- Cross bar under the deck of a lift carriage. It carries the deck and holds the two side plates apart; three sit in each robot, 900 a year.
- Side plates: inner faces 479 mm apart, one M6 screw into each end of the bar. Datum: halfway between them.
- On top, the deck is screwed down by M5 at 150 to each side.
- Below, a belly cover hangs on M5 spacers at 200 to each side (front and rear bars).
- Behind, a tote sensor: two M3 screws, 12.7 to each side of a point 100 to the right.
- In front, a camera: M4 at 14 to each side (front bar only).
- Load: a 50 kg tote sliding in can rest on one bar alone, 245 N at each deck screw.
- The bar is lifted with the carriage. -10 to 40 °C.

Stock flat bar of 6061, 19.05 x 25.4 mm, is sawn to 479 mm and stood on its narrow side. Its length sets the distance between the side plates, so the ends are the only faces that must be accurate.

Strength leaves plenty in hand. Each deck screw is 89.5 mm from the end, so the moment is 245 x 0.0895 = 22 N m. Beside the 5 mm hole that makes 22,000 / 1,511 = 15 MPa. The screws decide the section: an M6 in the end needs metal all round it, and the M5 threads run right through from top to bottom.

All three bars get the same holes, though only one carries the camera and two the belly. A few spare threads cost less than three part numbers, and no bar can end up in the wrong place.

The end threads are 16 mm deep and blind; the sensor's are 10 mm deep. The bar is anodised.

CAD program (build123d, mm):

```python
"""Bearer."""

from build123d import *

PITCH = {3: 0.5, 4: 0.7, 5: 0.8, 6: 1.0, 8: 1.25, 10: 1.5}  # ISO coarse threads
MID_U = 224
STAGE_GAP = 15.5
FIXED_U = MID_U + STAGE_GAP
WEAR_US = (-150, 150)
BEARER_W = 19.05
BEARER_H = 25.4
BELLY_US = (-200, 200)
CAMERA_SCREW_US = (-14, 14)
SENSOR_U = 100
SENSOR_SCREW_US = (-12.7, 12.7)
PX = (1, 0, 0)
PY = (0, 1, 0)
NY = (0, -1, 0)
PZ = (0, 0, 1)
NZ = (0, 0, -1)
CUT = Mode.SUBTRACT
ON_BASE = (Align.CENTER, Align.CENTER, Align.MIN)


def place(at=(0, 0, 0), axis=PZ, x=None):
    """The place of a piece whose own z points along axis."""
    return Location(Plane(at, x_dir=x or (PY if abs(axis[0]) > 0.9 else PX), z_dir=axis))


def about(size, middle=0):
    return middle - size / 2, middle + size / 2


def block(xs, ys, zs, mode=Mode.ADD, copies=((0, 0, 0),)):
    with Locations(*copies), Locations((sum(xs) / 2, sum(ys) / 2, sum(zs) / 2)):
        Box(abs(xs[1] - xs[0]), abs(ys[1] - ys[0]), abs(zs[1] - zs[0]), mode=mode)


def rods(points, way, d, length, mode=Mode.ADD):
    with Locations(*[place(p, way) for p in points]):
        Cylinder(d / 2, length, align=ON_BASE, mode=mode)


def holes(points, way, d, depth):
    """Holes from each point along way. A tapped one has its thread's major diameter."""
    if points:
        rods(points, way, d, depth, CUT)


def blind_holes(points, way, d, depth):
    """Drilled holes that end in the drill's 118 degree point."""
    holes(points, way, d, depth)
    with Locations(*[place(Vector(p) + Vector(way) * depth, way) for p in points]):
        Cone(d / 2, 0, 0.3 * d, align=ON_BASE, mode=CUT)


def blind_taps(points, way, m, depth):
    """Threads of a depth, in holes drilled three pitches deeper."""
    blind_holes(points, way, round(m - PITCH[m], 1), depth + 3 * PITCH[m])
    holes(points, way, m, depth)


with BuildPart() as bearer:
    block(about(2 * FIXED_U), about(BEARER_W), about(BEARER_H))
    for way in (1, -1):
        blind_taps([(-way * FIXED_U, 0, 0)], (way, 0, 0), 6, 16)
    holes([(u, 0, BEARER_H / 2) for u in WEAR_US + BELLY_US], NZ, 5, BEARER_H)
    holes([(u, -BEARER_W / 2, 0) for u in CAMERA_SCREW_US], PY, 4, BEARER_W)
    blind_taps([(SENSOR_U + u, BEARER_W / 2, 0) for u in SENSOR_SCREW_US], NY, 3, 10)

result = bearer.part
```
